An 8 mm thick lifting eye swings between two 6 mm links, and this part is the pivot. The eye has an 18 mm H7 bore, greased. The links' inner faces must be held 34 mm apart, symmetrically about the eye, and each link has a 13 mm H7 hole with a 0.5 mm chamfer. An M10 bolt through the middle, tightened to 25 N m, clamps links and pivot into one unit, but its own clearance must not add play to the joint. The eye pulls with up to 0.72 kN at mid-length and turns about 11°, indoors in damp air. A year's need is 240.

The bolt should only clamp, so the sleeve does the locating. Its 17.94 mm body is 34 mm long between shoulders and runs in the eye's bore with 0.06 mm of play. At each end a 12.94 mm pilot stands in the link's reamed hole. The pilots are 5 mm long in 6 mm plate; if they came through, the washers would clamp the sleeve and leave the links loose.

At 25 N m the bolt pulls about 12.5 kN. The shoulders bear on roughly 82 mm², which gives 150 MPa. Bending is small: 0.72 kN over 34 mm makes 6.1 N m on 508 mm³, or 12 MPa.

All diameters share one axis, so it is turned from bar in free-cutting steel, with a 10.2 mm bore for the bolt. Zinc protects it and is thin enough for the fits.

The model, in CadQuery:

```python
"""Eye sleeve."""

import cadquery as cq

CURVED_Y = 17  # inner faces of the curved links
EYE_BOLT = 10
BOLT_PLAY, PIN_PLAY = 0.2, 0.06
EYE_PIVOT_D = 18
EYE_PILOT_D = 13
PILOT_L = 5
SMALL_EDGE = 0.3


EYE_SLEEVE = (EYE_PIVOT_D - PIN_PLAY, EYE_BOLT + BOLT_PLAY, 2 * CURVED_Y, EYE_PILOT_D - PIN_PLAY)


def sleeve_piece(outside, bore, length, pilot):
    pilots = cq.Workplane("XY").cylinder(length + 2 * PILOT_L, pilot / 2)
    return (
        cq.Workplane("XY")
        .cylinder(length, outside / 2)
        .edges("%CIRCLE")
        .chamfer(SMALL_EDGE)
        .union(pilots)
        .faces(">Z")
        .workplane(origin=(0, 0, 0))
        .hole(bore)
        .faces("<Z or >Z")
        .edges()
        .chamfer(SMALL_EDGE)
    )


result = sleeve_piece(*EYE_SLEEVE)
```
